The pin carries one end of a levelling link on a palletizing robot's wrist. Zero is the face of the wrist's boss toward the link.

The boss runs back from there for 80 mm, with a 40.03 mm bore. Toward the link the pin carries, in order, a seal collar from 0 to 10 mm, a tapered roller bearing to 29, a spacer to 34, a second bearing to 53, and a KM8 locknut (M40 x 1.5, 9 mm wide), set in thread-locker. All have a 40 mm bore. The spacer is ground to its bearings, so the nut's place varies by some tenths. A cap closes the link's eye 63.5 mm from zero.

The link pulls across the pin, midway between the bearings: 8 kN every cycle, 23 kN in a rare bump. The pin must go in by hand and not turn while its nut is set from the capped end. We build 60 a year.

The link's force acts 31.5 mm outside the boss. A bump gives 23 kN x 31.5 mm = 725 N m, and a 40 mm section has 6,280 mm³, so 115 MPa; the cyclic 8 kN gives 40. 42CrMo4 bears both easily.

I turn the seats and thread in one chucking, so that they run true, then grind the seats to 39.975 to 39.985 mm. The bearings ask for this: their bores run from 39.988 to 40 mm, so a seat of 40.00 could be 0.012 too large to go in by hand. The ground seats have 0.003 to 0.025 mm of play in the bearings and 0.045 to 0.055 in the boss. The thread, cut to 6g, is at most 39.968 mm across and passes the bearings too.

A head 88 mm across and 5 thick bears on the boss's far face. The nut then clamps boss, collar, bearings and spacer into one stack, and the pin works as a clamped beam, not a loose one. The thread begins at 52 mm, behind a relief 3 mm wide, so the nut still reaches the bearing when the spacer comes out short.

The tip ends at 63 mm, half a millimetre inside the cap. A broached socket in it takes a 17 mm hexagon key, which holds the pin while the nut is turned.

CAD program (CadQuery, mm):

```python
"""Long pin."""

import math
import cadquery as cq

POINT = 0.3  # height of a drill's point, in diameters
BEARING = (40, 68, 19, 14.5)
SEAT_D = 39.98  # ground to 39.975 to 39.985: slips through bearings whose bores may be 39.988
LOCKNUT = (40, 58, 9)
SPACER_L = 5
SHOULDER_AT = 10  # from the boss to the first bearing
RIB_AT = SHOULDER_AT + BEARING[2]
NUT_AT = RIB_AT + SPACER_L + BEARING[2]
PIN_HEAD = (88, 5)
LONG_BOSS = 80
HOLD_KEY, HOLD_DRILL = (17.1, 12), (17.5, 16)  # a 17 mm key holds the pin while its nut is turned


def key_socket(z):
    d, depth = HOLD_DRILL
    drill = (
        cq.Workplane("XZ")
        .polyline([(0, z), (d / 2, z), (d / 2, z - depth), (0, z - depth - POINT * d)])
        .close()
        .revolve(360, (0, 0, 0), (0, 1, 0))
    )
    key = (
        cq.Workplane("XY", origin=(0, 0, z))
        .polygon(6, HOLD_KEY[0] / math.cos(math.pi / 6))
        .extrude(-HOLD_KEY[1])
    )
    return drill.union(key)


def threaded_end(nut_at):
    """Relief, thread and tip of a pin whose locknut bears at nut_at."""
    thread, tip = LOCKNUT[0] / 2, nut_at + LOCKNUT[2] + 1  # the thread is drawn at its nominal size
    return [
        (SEAT_D / 2, nut_at - 4),
        (thread - 1.2, nut_at - 4),
        (thread - 1.2, nut_at - 1),
        (thread, nut_at - 1),
        (thread, tip - 1),
        (thread - 1, tip),
        (0, tip),
    ]


boss_l = LONG_BOSS

head, seat, tip = PIN_HEAD[0] / 2, SEAT_D / 2, NUT_AT + LOCKNUT[2] + 1
profile = [
    (0, -boss_l - PIN_HEAD[1]),
    (head - 1, -boss_l - PIN_HEAD[1]),
    (head, 1 - boss_l - PIN_HEAD[1]),
    (head, -boss_l),
    (seat, -boss_l),
    *threaded_end(NUT_AT),
]

result = (
    cq.Workplane("XZ")
    .polyline(profile)
    .close()
    .revolve(360, (0, 0, 0), (0, 1, 0))
    .cut(key_socket(tip))
)
```
